A robot's three-jaw gripper picks up crown wheels from inside their bore. Each finger ends in one of these pins, which is the only thing that touches the wheel.

- Wheel: up to 6 kg, oily, 200 mm bore through a 10 mm thick web. It is carried quickly and turned upside down, so friction alone mustn't hold it.
- Entry: the pins go in from one side with their axes on a 160 mm circle, then move outward.
- Jaw force: 400 N outward on each pin.
- Finger: an 8 mm thick tip with a 10 mm reamed hole; an M5 screw from behind holds the pin. Its 8.5 mm head would slip into the hole, so it bears on a washer, 15 mm across and 1.2 mm thick.
- The pins wear, and must be easy to replace.
- 1,500 a year.

To hold the wheel both ways up, the pin grips the web between two shoulders. A 32 mm collar rests on one face, a 16 mm land presses on the bore, and a 24 mm lip reaches 4 mm behind the other face. The gap is 10.5 mm for the 10 mm web.

With the jaws closed, the lips span 160 + 24 = 184 mm, so they enter the bore with 8 mm to spare on each side.

The contact surfaces wear, so the pin is C45, turned from bar and hardened on collar, land and lip. The land is then ground; a 15 mm undercut beside the collar gives the wheel room to run out.

A 9.99 mm pilot centres the pin in the finger. It is 7.5 mm long, half a millimetre short of the hole, so the M5 screw pulls the collar tight on the finger. One screw frees a worn pin.

CAD program (CadQuery, mm):

```python
"""Grip pin."""

import math
import cadquery as cq

PITCH = {3: 0.5, 4: 0.7, 5: 0.8, 6: 1, 8: 1.25, 10: 1.5, 12: 1.75, 16: 2}
TAP_DRILL = {3: 2.5, 4: 3.3, 5: 4.2, 6: 5, 8: 6.8, 10: 8.5, 12: 10.2, 16: 14}

EDGE = 0.5

TIP_BACK = 37
TIP_FACE = 45
GRIP_PIN_HOLE_D = 10
GRIP_PIN_START = TIP_BACK + 0.5
GRIP_PIN = [(GRIP_PIN_HOLE_D - 0.01, TIP_FACE), (32, TIP_FACE + 3), (24, TIP_FACE + 16)]  # diameter, end
GRIP_GROOVES = [(d, TIP_FACE + 3, TIP_FACE + 3 + width) for d, width in ((16, 10.5), (15, 2))]  # land, undercut
GRIP_PIN_WASHER = (5.3, 15, 1.2)  # ISO 7093
BOLT_D, BOLT_LENGTH, BOLT_GRIP = 5, 10, 0.5

# Turned blank, drawn as (radius, height)
(shank_d, shank_end), (flange_d, flange_end), (head_d, head_end) = GRIP_PIN
pin = (
    cq.Workplane("XZ")
    .polyline([
        (0, GRIP_PIN_START),
        (shank_d / 2 - EDGE, GRIP_PIN_START),
        (shank_d / 2, GRIP_PIN_START + EDGE),
        (shank_d / 2, shank_end),
        (flange_d / 2 - EDGE, shank_end),
        (flange_d / 2, shank_end + EDGE),
        (flange_d / 2, flange_end - EDGE),
        (flange_d / 2 - EDGE, flange_end),
        (head_d / 2, flange_end),
        (head_d / 2, head_end - EDGE),
        (head_d / 2 - EDGE, head_end),
        (0, head_end),
    ])
    .close()
    .revolve(360, (0, 0), (0, 1))
)

for d, start, end in GRIP_GROOVES:
    pin = pin.cut(cq.Workplane("XY", origin=(0, 0, start)).circle(d).circle(d / 2).extrude(end - start))

# Tapped hole, from the shank's end upward
thread_depth = math.ceil(BOLT_LENGTH - BOLT_GRIP - GRIP_PIN_WASHER[2] + 1.6 * PITCH[BOLT_D])
drilled = thread_depth + 2 * PITCH[BOLT_D]
core = TAP_DRILL[BOLT_D] / 2
tapped = (
    cq.Workplane("XZ", origin=(0, 0, GRIP_PIN_START))
    .polyline([
        (0, -0.5),
        (BOLT_D / 2, -0.5),
        (BOLT_D / 2, thread_depth),
        (core, thread_depth),
        (core, drilled),
        (0, drilled + core * math.tan(math.radians(20))),
    ])
    .close()
    .revolve(360, (0, 0), (0, 1))
)

result = pin.cut(tapped)
```
